- Separates the liquid in a drone's spray pump from the dry motor side. A magnet behind it drives a magnet in the impeller in front.
- Datum: the wet face; distances backward are positive.
- Front: the pump housing seals on this face with an O-ring on a 53 mm circle. Its rim is 58 mm across.
- The driving magnet turns with its face at 4.5 mm. The impeller's back turns at -1 mm.
- A fixed ceramic spindle, 4 mm across, ends at 2 mm and must be held here. A thrust washer, 8 mm across, needs a seat at -2.5 mm. The impeller leaves a 10.4 mm opening round it.
- Four 3.5 mm screws on a 64 mm circle pass through into the motor's carrier.
- Pesticide at 1.5 bar.
- 50,000 a year.

The wall stands between two turning magnets, so I avoid metal: the moving field would heat it and brake the drive. Glass-filled polypropylene resists the liquid and moulds in one shot.

Thickness is a trade. Every extra millimetre weakens the coupling, but 1.5 bar bends the disc. At 3.5 mm, and supported on the 53 mm seal circle, the stress at its middle is about 11 MPa. One millimetre of air is left in front of the driving magnet.

A 9 mm boss, 2.5 mm high, seats the thrust washer inside the impeller's opening. The 3.96 mm spindle hole runs through the boss and 2 mm into the disc. It grips the spindle over 4.5 mm and stops 1.5 mm short of the dry side, so nothing can leak along it.

The part in FreeCAD (millimetres):

```python
"""Pump wall. Parts the wet side from the drive; it holds the back end of the impeller's spindle.
z runs backward, toward the motor; the wet face, the brief's datum, lies at z = 44."""

import math
import FreeCAD as App
import Part
from FreeCAD import Vector

Z = Vector(0, 0, 1)
PUMP_SCREW_R = 32
PUMP_RIM = 44
PUMP_BACK = 47.5
PUMP_BORE = 48
SPINDLE_D = 4
SPINDLE_Z = 22
SPINDLE_L = 24
PUMP_BUSH_Z = 29.5
PUMP_BUSH_L = 11


def tan(degrees):
    return math.tan(math.radians(degrees))


def rod(d, z0, z1, draft=0, x=0):
    """Round boss or hole, d across at z0, narrowing by the draft toward z1."""
    height, base, axis = abs(z1 - z0), Vector(x, 0, z0), Z * (z1 - z0)
    if draft:
        return Part.makeCone(d / 2, d / 2 - height * tan(draft), height, base, axis)
    return Part.makeCylinder(d / 2, height, base, axis)


def around(shape, count=4):
    return [shape.rotated(Vector(0, 0, 0), Z, 360 * k / count) for k in range(count)]


wall = rod(PUMP_BORE + 9.6, PUMP_BACK, PUMP_RIM, 1)
pegs = around(rod(9.6, PUMP_BACK, PUMP_RIM, 1, PUMP_SCREW_R))
boss = rod(9, PUMP_RIM, PUMP_BUSH_Z + PUMP_BUSH_L + 1, 1)
wall = wall.multiFuse(pegs + [boss]).removeSplitter()

spindle = rod(SPINDLE_D - 0.04, SPINDLE_Z, SPINDLE_Z + SPINDLE_L)
screws = around(rod(3.8, PUMP_RIM, PUMP_BACK, x=PUMP_SCREW_R))
wall = wall.cut([spindle] + screws)

# the screws sit on the diagonals
result = wall.rotated(Vector(0, 0, 0), Z, 45)
Part.show(result)
```
